- Presses a 3 mm rubber apron evenly against a steel skirt at the end of a transport vehicle.
- Threads in the skirt: five M4 on one level line, at 0, ±425 and ±850 mm from the middle. The apron has matching holes.
- The same kind of strip runs along each side of the vehicle. The outer faces of those two are 1824 apart, and their ends should be covered.
- People walk past it, so no screw heads may stand out.
- Indoor use, sometimes wiped with water; it gets no paint.
- Demand: 20 a year.

Flat bar already has the right form. I saw it from 20 × 4 mm aluminium 6063-T6, which stays bright without paint.

- The height of 20 puts 10 mm of metal on each side of the screw line to spread the pressure on the rubber.
- The thickness of 4 takes a countersunk M4 head: the countersink is 2.5 deep and leaves 1.5 under it.
- At 1824 long it ends level with the outer faces of the side strips and covers their cut ends. It runs 62 beyond the last screw at each end. Ankles pass the sawn ends at the vehicle's corners, and could be cut on sharp ones, so their edges and corners are rounded by 1.
- The five through holes are Ø4.8, so small errors of pitch over 1.7 m don't stop a screw. But a countersink centres the head, and in one of Ø9, which just takes it, a hole that is 0.4 off would lift it 0.4 out of the face. So the countersinks are Ø9.8: that head then ends flush, one whose hole and thread line up lies 0.4 under the face, and none stands out.

The model, in build123d:

```python
"""End edge strip.

x runs from its middle, and z up from the floor, with the screw line at z = 39.
The side on the rubber is y = 0, and the countersunk face is y = 4.
"""

from build123d import *

WIDTH = 1800
SKIRT_T = 5
APRON_T = 3
STRIP_Z, STRIP_H, STRIP_T, STRIP_HOLE = 39, 20, 4, 4.8  # ISO 273 coarse for M4
SINK_PLAY = (STRIP_HOLE - 4) / 2  # a screw can stand so far off its hole's middle, and its head still doesn't stand out
END_R = 1  # ankles pass the sawn ends
END_STRIP_SCREWS = tuple(425 * k for k in range(-2, 3))
CLEAR = {3: 3.4, 4: 4.5, 5: 5.5, 6: 6.6, 8: 9, 10: 11, 12: 13.5}
SUNK_HEAD = 2.24
PX = (1, 0, 0)
NY = (0, -1, 0)
PZ = (0, 0, 1)
NZ = (0, 0, -1)
CUT, ON_BASE = Mode.SUBTRACT, (Align.CENTER, Align.CENTER, Align.MIN)


def facing(point, way, x_dir=None):
    """The place at a point whose z looks along way."""
    return Location(Plane(origin=point, x_dir=x_dir, z_dir=way))


def bosses(d, length, points, way=PZ, mode=Mode.ADD):
    with Locations(*[facing(p, way) for p in points]):
        Cylinder(d / 2, length, align=ON_BASE, mode=mode)


def holes(d, depth, points, way=NZ):
    bosses(d, depth, points, way, CUT)


def sunk_holes(size, depth, points, way=NZ, play=0):
    """Clearance holes, countersunk for ISO 10642, with play all round the head."""
    holes(CLEAR[size], depth, points, way)
    with Locations(*[facing(p, way) for p in points]):
        Cone(SUNK_HEAD * size / 2 + play, size / 2, (SUNK_HEAD - 1) * size / 2 + play, align=ON_BASE, mode=CUT)


def plate(width, height, thickness, radius=0, plane=Plane.XY, mode=Mode.ADD):
    with BuildSketch(plane) as outline:
        RectangleRounded(width, height, radius) if radius else Rectangle(width, height)
    extrude(outline.sketch, amount=thickness, dir=plane.z_dir, mode=mode)


def hatch(y, x, z):
    """The plane at y, with its origin at x and z; it extrudes toward -y."""
    return Plane(origin=(x, y, z), x_dir=PX, z_dir=NY)


length = WIDTH + 2 * (SKIRT_T + APRON_T + STRIP_T)
screws = END_STRIP_SCREWS

with BuildPart() as strip:
    plate(length, STRIP_H, STRIP_T, plane=hatch(STRIP_T, 0, STRIP_Z))
    fillet(strip.edges().filter_by(lambda e: abs(e.center().X) > length / 4), END_R)  # all round both ends
    seats = [(x, STRIP_T, STRIP_Z) for x in screws]
    sunk_holes(4, STRIP_T, seats, NY, SINK_PLAY)
    holes(STRIP_HOLE, STRIP_T, seats, NY)

result = strip.part
```
